- Clamps a copper wire of 0.75 to 35 mm² in a circuit breaker. It turns in place, its tip against a copper terminal plate, and draws a threaded cage toward its head.
- Datum: the plate's face; distances along the screw's axis, in mm.
- Cage: M5 x 0.8 thread, from 0.2 to 4.0 when open; it moves 8 toward the head.
- Case rib from 12.3 to 13.4, for the head to rest on when pushed.
- Case ribs from 16.1 on, leaving a 6.8 opening for the driver; the screw must not fall out there.
- Case wall 4.2 from the axis.
- Driver: flat blade 1.2 x 6.5. Torque 3.5 N m.
- Indoor air, -25 to 55 °C.
- 400,000 a year.

At 3.5 N m the screw pushes with about 3.5 kN. Over the 4.0 mm thread core that is 275 MPa of pressure and as much shear, about 550 MPa together. Class 8.8, with 640 MPa of yield, leaves little; so the steel is 23MnB4, hardened to 10.9. The blank is cold headed and the thread rolled.

The shank is 13.5 mm long. With the cage fully drawn up, its front is at 12.0 mm and still clears the rib under the head.

The head is 8 mm across, wider than the 6.8 mm opening, so the case keeps it captive, yet it clears the wall by 0.2 mm. It is 2.4 mm high, which leaves about 0.2 mm of end play. The slot is 1.3 mm wide for the 1.2 mm blade, and 1.3 mm deep, with 1.1 mm of solid head left under it.

The model, in FreeCAD:

```python
"""Terminal screw. The origin is under the head, with Z toward the driver; the tip, on the plate's face, is at Z = -13.5."""

import FreeCAD as App
import Part
from FreeCAD import Vector

SCREW_D = 5
SCREW_L = 13.5
HEAD_D = 8
HEAD_H = 2.4

SCREW_SLOT = (1.3, 1.1)

shank = Part.makeCylinder(SCREW_D / 2, SCREW_L, Vector(0, 0, -SCREW_L))
head = Part.makeCylinder(HEAD_D / 2, HEAD_H - 0.3)
head_edge = Part.makeCone(HEAD_D / 2, HEAD_D / 2 - 0.2, 0.3, Vector(0, 0, HEAD_H - 0.3))
screw = shank.multiFuse([head, head_edge]).removeSplitter()

slot = Part.makeBox(2 * HEAD_D, SCREW_SLOT[0], HEAD_H - SCREW_SLOT[1],
                    Vector(-HEAD_D, -SCREW_SLOT[0] / 2, SCREW_SLOT[1]))

result = screw.cut(slot)
Part.show(result)
```
